A drone's leg, a thin-walled 20 mm tube, is held about a quarter of the way down by a two-part collar. The inner part is done. It is level, 8 mm high, and reaches out from the bay's floor. Please design the outer part that closes it.

Datum is the point where the leg's axis crosses the collar's mid-height, with x outward and y along the drone. The leg leans: going down, it moves outward at 20 degrees from vertical. The inner part ends at x -0.8 in a face 35 mm wide with rounded ends, and has M2.5 threads at y ±14.3 for screws 10 mm long, tightened to 0.25 N m.

In a hard landing the leg pushes outward with 240 N. The collar must grip the tube without crushing it. Yearly need: 1,200.

The two screws pull with about 0.25 / (0.2 x 0.0025) = 500 N each, more than the leg's 120 N per side, so the collar stays shut on landing.

The cap is milled from 6061-T6: two flat lugs with a half shell between them. Its outline matches the inner part, 35 mm wide and 8 high with rounded ends. The lugs start at x 0.8, which leaves a 1.6 mm gap, so the screws close on the tube and not metal on metal. They are 3.2 mm thick, and 500 N bends them at about 90 MPa beside the shell. The screws keep 5.2 mm in the thread.

Bore and shell lean 20 degrees with the leg, while the lugs stay level. The bore is 20.1 mm and the shell 23.4 outside, a 1.65 mm wall. The screws stretch it by 500 / (1.65 x 8) = 38 MPa, and the leg's push adds at most 120 / (1.65 x 8) = 9 MPa. A 2.1 mm radius blends the shell into a low shoulder on the lugs.

The model, in OpenSCAD:

```openscad
// Collar cap.

$fn = 192;

CLEAR_2_5 = 2.7;
STRUT_D = 20;
CLAMP_PLAY = 0.1;
LUG_ROOT_R = 2.1;
SPLAY = 20;
COLLAR_T = 8;
COLLAR_SPAN = 35;
COLLAR_SCREW_Y = 14.3;
COLLAR_GAP = 1.6;
CAP_LUG = 4;
CAP_D = 23.4;
CAP_STEP = 11.8;
CAP_SHOULDER = 5.2;
EPS = 0.01;


// Rounds the corners in which lugs meet a round body.
module blend(radius) {
    offset(r = -radius) offset(delta = radius) children();
}


// square to the leg
module leaning() {
    rotate([0, -SPLAY, 0]) children();
}


module collar_ends() {
    hull()
        for (s = [1, -1])
            translate([s * (COLLAR_SPAN - COLLAR_T) / 2, 0])
                circle(d = COLLAR_T);
}


module strut_way() {
    leaning()
        cylinder(d = STRUT_D + CLAMP_PLAY, h = 2 * STRUT_D, center = true);
}


module cap_section() {
    blend(LUG_ROOT_R) {
        circle(d = CAP_D);
        translate([CAP_SHOULDER - CAP_D, -COLLAR_SPAN])
            square([CAP_D, 2 * COLLAR_SPAN]);
    }
}


difference() {
    intersection() {
        union() {
            translate([COLLAR_GAP / 2, 0, 0])
                rotate([90, 0, 90])
                    linear_extrude(CAP_LUG - COLLAR_GAP / 2)
                        collar_ends();
            translate([CAP_LUG - EPS, -CAP_STEP, -COLLAR_T / 2])
                cube([CAP_D / 2 + EPS, 2 * CAP_STEP, COLLAR_T]);
        }
        leaning()
            linear_extrude(2 * STRUT_D, center = true)
                cap_section();
    }
    strut_way();
    for (s = [1, -1])
        translate([0, s * COLLAR_SCREW_Y, 0])
            rotate([0, 90, 0])
                cylinder(d = CLEAR_2_5, h = CAP_LUG + EPS);
}
```
